- Joins a motor wire to a plug-on connector at the tail of a toy car. There are two sockets, one above and one below the motor; 100,000 pieces a year.
- Datum: the car's middle and the motor's axis.
- The socket is a plastic plate, 3.6 mm thick where the contact sits, from 11.6 to 15.2 mm off the axis. A groove 4.5 mm wide runs along its outer face, 0.3 mm deep.
- The contact goes on from the plate's edge, 9.3 mm from the middle, and a cover then closes 10.45 mm from the middle.
- A connector's sprung leaf, 2.6 mm wide, slides in over the same edge with 2.5 N. It should click when its crest reaches the middle.
- A stranded wire, 1 mm over its jacket, arrives on the plate's inner side and is soldered before assembly. The motor's bare steel can faces that side, 7.55 mm off the axis.
- 0.26 A running, 0.7 A if the car is blocked.

Since both leaf and contact come from the plate's edge, the contact is a clip that wraps round it. One jaw lies on each face, 3.6 mm apart, so it needs no stud or screw, and the closed cover keeps it on.

Phosphor bronze of 0.3 mm fills the groove flush with the outer face. It is nickelled, stamped as a plain 4.3 mm strip and bent; at 100,000 a year the tool is soon paid for. Being symmetrical across its width, the same clip serves both sockets.

The outer jaw runs from the edge to 4 mm past the middle. There a window of 3 x 1.2 mm catches the leaf's crest and gives the click. The bend at the edge has a 0.6 mm inside radius, and its round back leads the leaf on.

The inner jaw is short. It ends in a tag 3.2 mm long, bent 30° away from the plate, so that the wire and its solder stand clear of the plastic. The tag's tip stays 2.2 mm off the motor's can. A 0.9 mm hole takes the bared strands.

The part in build123d (millimetres):

```python
"""Tail contact."""

import math
from build123d import *

STRIP, BEND = 0.3, 0.6  # contact strip and its inside bend radius
SOCKET_STRIP = 4.3
CLICK = (3, 1.2)  # wide, long: a window in the strip, which the leaf's crest drops into
SOLDER_HOLE = 0.9
TAIL_PLATE = (11.6, 15.5)
TAIL_CLIP, TAIL_TAG = (-4, 10.1, 6.6), (3.2, 30)  # a contact's tip, back and heel; its solder tag: long, bent down by


def level(z):
    return Plane.XY.offset(z)


def facing(normal, at=(0, 0, 0), across=None):
    return Plane(at, x_dir=across, z_dir=normal)


def outline(plane, points):
    """A polygon; a point's third number rounds that corner."""
    with BuildSketch(plane) as sketch:
        Polygon(*(point[:2] for point in points), align=None)
        for x, y, radius in (point for point in points if len(point) == 3):
            fillet(sketch.vertices().sort_by_distance((x, y, 0))[0], radius)
    return sketch.sketch


def patch(plane, xs, ys, radius=0):
    return outline(plane, [(x, y, radius) if radius else (x, y) for x, y in ((xs[0], ys[0]), (xs[1], ys[0]), (xs[1], ys[1]), (xs[0], ys[1]))])


def discs(plane, diameter, centres=((0, 0),)):
    with BuildSketch(plane) as sketch:
        with Locations(*centres):
            Circle(diameter / 2)
    return sketch.sketch


def about(half):
    return -half, half


def polar(radius, angle):
    return radius * math.cos(angle), radius * math.sin(angle)


def strip(plane, path, wide, thick=STRIP, bend=BEND):
    """A strip bent along a centre line that lies in the plane, as wide to either side of it."""
    with BuildPart() as formed:
        with BuildSketch(plane) as section:
            with BuildLine():
                FilletPolyline(*path, radius=bend + thick / 2)
            trace(line_width=thick)
        extrude(section.sketch, wide / 2, both=True)
    return formed.part


def tail_clip_path():
    """Across the car, and up: the jaws lie on the socket's plate, and the lower one ends in the solder tag."""
    (tip, back, heel), (run, drop) = TAIL_CLIP, polar(TAIL_TAG[0], math.radians(TAIL_TAG[1]))
    low, high = TAIL_PLATE[0] - STRIP / 2, TAIL_PLATE[1] - STRIP / 2
    return [(tip, high), (back, high), (back, low), (heel, low), (heel - run, low - drop)]


def tail_tag():
    """The hole in the solder tag, across the car and up."""
    heel, tip = (Vector(point) for point in tail_clip_path()[-2:])
    return tuple(tip + (heel - tip).normalized() * (SOLDER_HOLE + STRIP))[:2]


run, drop = polar(1, math.radians(TAIL_TAG[1]))
with BuildPart() as clip:
    add(strip(Plane.YZ, tail_clip_path(), SOCKET_STRIP))
    extrude(patch(level(TAIL_PLATE[1]), *(about(size / 2) for size in CLICK), 0.15), -STRIP, mode=Mode.SUBTRACT)
    extrude(discs(facing((0, -drop, run), (0, *tail_tag())), SOLDER_HOLE), STRIP, both=True, mode=Mode.SUBTRACT)

result = clip.part
```
